- Catches resin and cleaning solvent under two pumps and tank outlets, and slides out sideways for emptying.
- Two upright end plates close it and carry it. Their inner faces are 776 mm apart, and they hold the tray's underside 11 mm above the cabinet floor.
- Door pins stand 9.5 mm above that floor in the tray's path, 266 mm either side of its middle.
- The floor ends 11 mm short of the pins' axes. The sill that carries them lies 1.5 mm lower.
- A shelf's edge hangs 36.5 mm above the floor.
- Between partition and door there are 399 mm.
- It should hold at least 4 litres, and must not touch the pins when full.
- Cured resin is scraped out of it.
- Yearly need: 60.

Solvent and scraping would soon spoil a coating, so the tray is bare 304 sheet. It is 1.5 mm thick, laser cut and folded twice into a channel 360 mm wide, 20 mm high and 776 mm long. The end plates do the rest, so no corners have to be folded.

Inside it measures 357 x 776 x 18.5 mm, which is 5.1 litres to the brim. With the underside held 13 mm above the floor, for the pins' sake, the walls end at 33 mm, 3.5 mm below the shelf's edge.

On the floor, 3.5 mm then separates the underside from the pins, less the sag. The folded walls give the section about 6,700 mm⁴. Full, with its own weight, the tray brings about 93 N and sags 0.4 mm between its ends. Across its width the bottom sags up to 1.1 mm more. The pins pass 122 mm from the ends, where both are about halved, so the tray clears them by over 2.5 mm while its end plates ride on the floor.

It comes closest to them at the very end of its way out. There the end plates drop 1.5 mm off the floor's edge onto the sill, with the tray's inner edge still to pass the pins. Held only 11 mm above the floor, the underside would come down level with their tops, and the full tray would sag 0.2 mm onto them. So the end plates' designer is asked to hold it at 13 mm instead. The plates stay 33 mm high, and the channel is welded 2 mm higher between them, its walls level with their tops. That leaves 2 mm over the pins on the sill, or 1.8 mm with the sag. The model below shows only the folded channel, without the end plates that set its height.

The part in build123d (millimetres):

```python
"""Drip tray. z = 0 is its underside, to be held 13 mm above the cabinet floor."""

from build123d import *

SHEET = 2
THIN = 1.5
DRIP_W = 360
DRIP_L = 780
DRIP_H = 20
RIGHT = (1, 0, 0)
BACK = (0, 1, 0)
UP = (0, 0, 1)


def span(size, mid=0):
    return mid - size / 2, mid + size / 2


def outline(points):
    """A closed sketch through (u, v) corners; a third number rounds that corner."""
    with BuildSketch() as sketch:
        with BuildLine():
            Polyline([p[:2] for p in points], close=True)
        make_face()
        for u, v, radius in (p for p in points if len(p) == 3):
            fillet(sketch.vertices().sort_by_distance((u, v, 0))[0], radius)
    return sketch.sketch


def other_face(points, t):
    """The corners of a bent sheet's second face, t to the left of the first."""
    ways = [(Vector(b) - Vector(a)).normalized() for a, b in zip(points, points[1:])]
    normals = [Vector(-w.Y, w.X) for w in (ways[0], *ways, ways[-1])]
    return [tuple(Vector(p) + (a + b) * (t / (1 + a.dot(b))))[:2] for p, a, b in zip(points, normals, normals[1:])]


def bent(points, t, radius=None):
    """The section of a bent sheet: the points follow one face, and the metal lies to their left."""
    radius, near, far = radius or t, list(points), other_face(points, t)
    for k in range(1, len(points) - 1):
        a, b, c = (Vector(p) for p in points[k - 1:k + 2])
        leftward = (b - a).cross(c - b).Z > 0
        near[k], far[k] = (*near[k], radius + t * leftward), (*far[k], radius + t * (not leftward))
    return outline(near + far[::-1])


def prism(axis, sketch, ends, mode=Mode.ADD):
    """Extrudes a (y, z), (x, z) or (x, y) sketch along x, y or z."""
    plane, way = {"x": (Plane.YZ, RIGHT), "y": (Plane.XZ, BACK), "z": (Plane.XY, UP)}[axis]
    extrude(Pos(Vector(way) * min(ends)) * (plane * sketch), abs(ends[1] - ends[0]), dir=way, mode=mode)


half = DRIP_W / 2
with BuildPart() as tray:
    prism("y", bent([(-half, DRIP_H), (-half, 0), (half, 0), (half, DRIP_H)], THIN), span(DRIP_L - 2 * SHEET))

result = tray.part
```
